This board is the floor of a flat-pack TV stand: it joins four uprights to the base and guides two sliding doors. Measured sideways from the stand's middle and forward from its rear face, 15 mm uprights stand on it at 367.5 and 732.5 mm each side, the outer ones 390 mm deep, with dowel holes at 53 and 300 and screw pilots at 85 and 268; a 3 mm back, 1461 mm wide, is centred at 10.5, and a 7 x 8 mm door track, 1400 mm long, lies flush at 358. Below, plinths at 27.5 and 379.5 have cams 210 and 620 mm each side and dowels at 588, end boards have a cam at 720.5 each side, 203.5 forward, and feet under the inner uprights have a cam at 175 with dowels 32 mm either side; each upright brings down about 300 N, and 20,000 boards are needed a year.

Everything above and below meets in this board, so it is mostly a hole pattern. I take 15 mm melamine-faced MDF, 1480 x 390 mm over 1 mm bands on the front and ends, which brings it flush with the outer uprights. The rear edge faces the wall and stays bare.

The back's groove is 3.6 mm wide and 6 deep, which gives a 3 mm panel 0.6 mm of play. It stops short of the ends, so it doesn't show from the side. The track's groove is 7.4 x 8.2 mm, leaving room for glue and 6.8 mm of board below.

The uprights are held by dowels and by eight screws from below, countersunk so that the heads lie flush. Bolt holes for the plinths' cams are 12 mm deep, leaving 3 mm under the visible face. The router works from both faces, so the board is turned over once.

The model, in FreeCAD:

```python
"""Bottom, without its bands.

The points below are the cabinet's: y runs to the rear, and the stand's rear face is at y = 200.
The finished solid is moved so that its origin is the middle of the banded board, 195 mm forward of that face.
"""

import FreeCAD as App
import Part
from FreeCAD import Vector

HANDS = (-1, 1)  # left and right, or front and rear
BOARD = 15  # every board is MDF that is bought with melamine faces
BAND_T = 1  # PVC band on the edges that are seen or touched; the boards' sizes include it
WIDTH = 1480
TOP_D, DEPTH = 400, 390
BAY = 720  # clear width of the middle bay
PLINTH_H, PLINTH_SETBACK = 75, 3
SKIRTING = 20  # the rear plinth is set in to clear a skirting board
END_INSET = 12  # keeps the end plinths' cam bolts three diameters from the boards' ends
FOOT_Y = 25
GLIDE_H = 3
BACK_T = 3
BACK_SETBACK = 12
GROOVE_W, GROOVE_DEPTH, BACK_PLAY = 3.6, 6, 0.5
SLAB_T, TRIM_T = 12, 6
DOOR_SETBACK = 20
TRACK_L = 1400
TRACK_W = 7
TRACK_H = 8
TRACK_GLUE = 0.2
BOLT_PILOT = 5
BOLT_DEPTH = 12
DOWEL_D = 6
DOWEL_IN_FACE = 9
DOWEL_AIR = 1
CARCASS_SCREW = (4, 40)
CAM_Y, DOWEL_Y = (-68, 115), (-100, 147)
PLINTH_CAM_X = (-620, -210, 210, 620)
PLINTH_DOWEL_X = (-588, 588)
GRID = 32  # from a cam to its dowel
REAR = TOP_D / 2
FRONT = REAR - DEPTH
UNDERSIDE = GLIDE_H + PLINTH_H
DECK = UNDERSIDE + BOARD
INSIDE = WIDTH / 2 - BOARD
SIDE_X, DIVIDER_X = INSIDE + BOARD / 2, (BAY + BOARD) / 2
BACK_Y = REAR - BACK_SETBACK
GROOVE_Y = BACK_Y + BACK_T / 2
BACK_W = 2 * (INSIDE + GROOVE_DEPTH - BACK_PLAY)
DOOR_Y = FRONT + DOOR_SETBACK
TRACK_Y = DOOR_Y + TRIM_T + SLAB_T / 2
PLINTH_Y = {-1: FRONT + PLINTH_SETBACK + BOARD / 2, 1: REAR - SKIRTING - BOARD / 2}
END_X, END_Y = SIDE_X - END_INSET, sum(PLINTH_Y.values()) / 2
BOTTOM_AT = Vector(0, REAR - DEPTH / 2, DECK - BOARD / 2)
UP, DOWN = Vector(0, 0, 1), Vector(0, 0, -1)

# Points of the cabinet, as (x, y)
UPRIGHT_X = [s * x for s in HANDS for x in (SIDE_X, DIVIDER_X)]
DECK_DOWELS = [(x, y) for x in UPRIGHT_X for y in DOWEL_Y]
CARCASS_SCREWS = [(x, y) for x in UPRIGHT_X for y in CAM_Y]
UNDER_CAMS = (
    [(x, y) for y in PLINTH_Y.values() for x in PLINTH_CAM_X]
    + [(s * END_X, END_Y) for s in HANDS]
    + [(s * DIVIDER_X, FOOT_Y) for s in HANDS]
)
UNDER_DOWELS = [(x, y) for y in PLINTH_Y.values() for x in PLINTH_DOWEL_X] + [
    (s * DIVIDER_X, y) for s in HANDS for y in (FOOT_Y - GRID, FOOT_Y + GRID)
]


def groove(board, y, length, width, depth):
    """Stopped groove along the top; its round ends lie beyond the length."""
    x, r = length / 2, width / 2
    a, b = Vector(-x, y - r, DECK), Vector(x, y - r, DECK)
    c, d = Vector(x, y + r, DECK), Vector(-x, y + r, DECK)
    outline = Part.Wire(
        [
            Part.LineSegment(a, b).toShape(),
            Part.Arc(b, Vector(x + r, y, DECK), c).toShape(),
            Part.LineSegment(c, d).toShape(),
            Part.Arc(d, Vector(-x - r, y, DECK), a).toShape(),
        ]
    )
    return board.cut(Part.Face(outline).extrude(DOWN * depth))


def drill(board, points, z, direction, diameter, depth):
    """Flat-bottomed holes that start at height z."""
    return board.cut([Part.makeCylinder(diameter / 2, depth, Vector(x, y, z), direction) for x, y in points])


bottom = Part.makeBox(
    WIDTH - 2 * BAND_T, DEPTH - BAND_T, BOARD, Vector(-WIDTH / 2 + BAND_T, FRONT + BAND_T, UNDERSIDE)
)
bottom = groove(bottom, GROOVE_Y, BACK_W + 2 * BACK_PLAY, GROOVE_W, GROOVE_DEPTH)
bottom = groove(bottom, TRACK_Y, TRACK_L, TRACK_W + 2 * TRACK_GLUE, TRACK_H + TRACK_GLUE)

# Blind holes for cam bolts and dowels
bottom = drill(bottom, DECK_DOWELS, DECK, DOWN, DOWEL_D, DOWEL_IN_FACE + DOWEL_AIR)
bottom = drill(bottom, UNDER_CAMS, UNDERSIDE, UP, BOLT_PILOT, BOLT_DEPTH)
bottom = drill(bottom, UNDER_DOWELS, UNDERSIDE, UP, DOWEL_D, DOWEL_IN_FACE + DOWEL_AIR)

# Countersunk from below, at 90 degrees
bottom = drill(bottom, CARCASS_SCREWS, UNDERSIDE, UP, CARCASS_SCREW[0] + 0.5, BOARD)
bottom = bottom.cut(
    [Part.makeCone(CARCASS_SCREW[0], 0, CARCASS_SCREW[0], Vector(x, y, UNDERSIDE), UP) for x, y in CARCASS_SCREWS]
)

result = bottom.translated(BOTTOM_AT * -1)
Part.show(result)
```
